We need a removable lid for the front bay of a drone, 260 wide, used in full sun; 400 a year, no moulds. It must come off by sliding forward and lifting.

Datum: x from the centre, y aft from the wing's trailing edge, z from the ground, in mm. The body's top is level at z 62 back to y -163, where a fixed deck begins. In front it falls at 45° to a nose of radius 8 about y -413, z 30, then runs back under a 25° chin.

Two lamps and a camera look forward at x ±92 and 0, z 31. Launch lugs stand ahead of the nose outside x ±121. M3 threads wait at x ±63, y -172. Aerial posts stand at x ±117, y -177: neck 5.4, head 8, 1.5 free under the head. Two 4 mm leads rise through the lid at about x -117, y -213 and -219.5. A stiffening batten will be glued underneath at y -262; tongues at its ends run in slots in the body's sides and hold the lid's edges down, until it has slid 62 forward.

Air lifts it with up to 20 N.

The body curves in one direction only, so the lid can be a flat sheet bent along straight lines. I choose 1 mm ASA, which stands sunlight, laser-cut flat and bent hot over a form at the crease and round the nose. No mould is needed.

The sheet wraps the nose and ends in a 6 mm leg under the chin, which hooks the front down. Three arches, 19 mm wide and 92 mm apart, open the nose for lamps and camera; they run out through the hook, which stays whole between them. The front corners are cut back at x = ±120.5 to clear the lugs.

Two slots, 7 mm wide, run in from the rear edge. They pass the posts' necks, but the 8 mm heads hold the sheet down. The right slot reaches y = -224 to take in the leads. Both mouths widen to 10 mm, so they find the posts. Two 3.4 mm holes at the rear take the screws, which stop the lid sliding.

CAD program (build123d, mm):

```python
"""Cover. It slides on from the front, hooks under the chin and is held by its batten, the posts' heads and two screws."""

from math import cos, radians, sin, tan
from build123d import *

BODY_W = 260
TOP_Z = 63  # top of the cover
SKIN = 1  # cover and deck
M3_CLEAR = 3.4
SIDE_T = 9
HALF_IN = BODY_W / 2 - SIDE_T
RIM_Z = TOP_Z - SKIN
SEAM_Y = -163  # between cover and deck
NOSE_Y, NOSE_Z, NOSE_R = -413, 30, 8  # centre and radius of the foam's round edge
NOSE_SLOPE = 45
CHIN_SLOPE = 25
CREASE_R = 5
COVER_HOOK = 6  # straight leg under the chin
COVER_RELIEF = 1.5
ARCH_D, ARCH_X = 19, 92
COVER_SCREW_X, COVER_SCREW_Y = 63, -172
POST_X = 117
SLOT_W, SLOT_END_YS = 7, (-215, -224)  # left and right; the arming leads rise through the right slot
SLOT_MOUTH = (10, 5)  # wide, long: it leads post and leads in


def rounded(*corners):
    """A polygon; a corner given as (x, y, r) is rounded."""
    with BuildSketch() as outline:
        Polygon(*[corner[:2] for corner in corners], align=None)
        for corner in corners:
            if len(corner) == 3:
                fillet(outline.vertices().sort_by_distance((*corner[:2], 0))[0], corner[2])
    return outline.sketch


def window(x0, x1, y0, y1, r):
    """A rectangle between two x and two y, with round corners."""
    with BuildSketch() as outline:
        with Locations(((x0 + x1) / 2, (y0 + y1) / 2)):
            RectangleRounded(abs(x1 - x0), abs(y1 - y0), r)
    return outline.sketch


def apex(r):
    """Where slope and chin would meet (y, z), for a nose radius r."""
    reach = r / sin(radians(NOSE_SLOPE + CHIN_SLOPE) / 2)
    lean = radians(NOSE_SLOPE - CHIN_SLOPE) / 2
    return NOSE_Y - reach * cos(lean), NOSE_Z - reach * sin(lean)


def on_slope(z, r=NOSE_R):
    """The point of the nose's slope at height z."""
    return apex(r)[0] + (z - apex(r)[1]) / tan(radians(NOSE_SLOPE)), z


def flange_plane():
    """On the cover's sloping front, where the nose's round begins; its y runs up the slope."""
    normal = Vector(0, -sin(radians(NOSE_SLOPE)), cos(radians(NOSE_SLOPE)))
    return Plane(Vector(0, NOSE_Y, NOSE_Z) + normal * NOSE_R, x_dir=(1, 0, 0), z_dir=normal)


def flange_notches():
    """The three arches and the two corners that clear the lugs, in the flange's plane."""
    with BuildSketch() as notches:
        with Locations((0, -ARCH_D)), GridLocations(ARCH_X, 0, 3, 1):
            SlotCenterToCenter(2 * ARCH_D, ARCH_D, rotation=90)
        for side in (-1, 1):
            add(window(side * (HALF_IN - 0.5), side * BODY_W, COVER_RELIEF, -3 * ARCH_D, 1))
    return notches.sketch


def cover_openings():
    """Screw holes, and the slots for aerial posts and arming leads, seen from above."""
    wide, long = SLOT_MOUTH
    with BuildSketch() as openings:
        with Locations((0, COVER_SCREW_Y)), GridLocations(2 * COVER_SCREW_X, 0, 2, 1):
            Circle(M3_CLEAR / 2)
        for side, end in zip((1, -1), SLOT_END_YS):
            with Locations((side * POST_X, SEAM_Y)):
                SlotOverall(2 * (SEAM_Y - end), SLOT_W, rotation=90)
                Polygon((-SLOT_W / 2, -long), (SLOT_W / 2, -long), (wide / 2, 0), (-wide / 2, 0), align=None)
    return openings.sketch


outer, chin = NOSE_R + SKIN, radians(CHIN_SLOPE)
hook = [(NOSE_Y - r * sin(chin) + COVER_HOOK * cos(chin), NOSE_Z - r * cos(chin) - COVER_HOOK * sin(chin)) for r in (outer, NOSE_R)]
with BuildPart() as cover:
    with BuildSketch(Plane.YZ):
        add(rounded((SEAM_Y, TOP_Z), (*on_slope(TOP_Z, outer), CREASE_R + SKIN), (*apex(outer), outer), *hook,
                    (*apex(NOSE_R), NOSE_R), (*on_slope(RIM_Z), CREASE_R), (SEAM_Y, RIM_Z)))
    extrude(amount=BODY_W / 2, both=True)
    extrude(flange_plane() * flange_notches(), amount=3 * NOSE_R, both=True, mode=Mode.SUBTRACT)
    extrude(Pos(0, 0, RIM_Z) * cover_openings(), amount=SKIN, dir=(0, 0, 1), mode=Mode.SUBTRACT)

result = cover.part
```
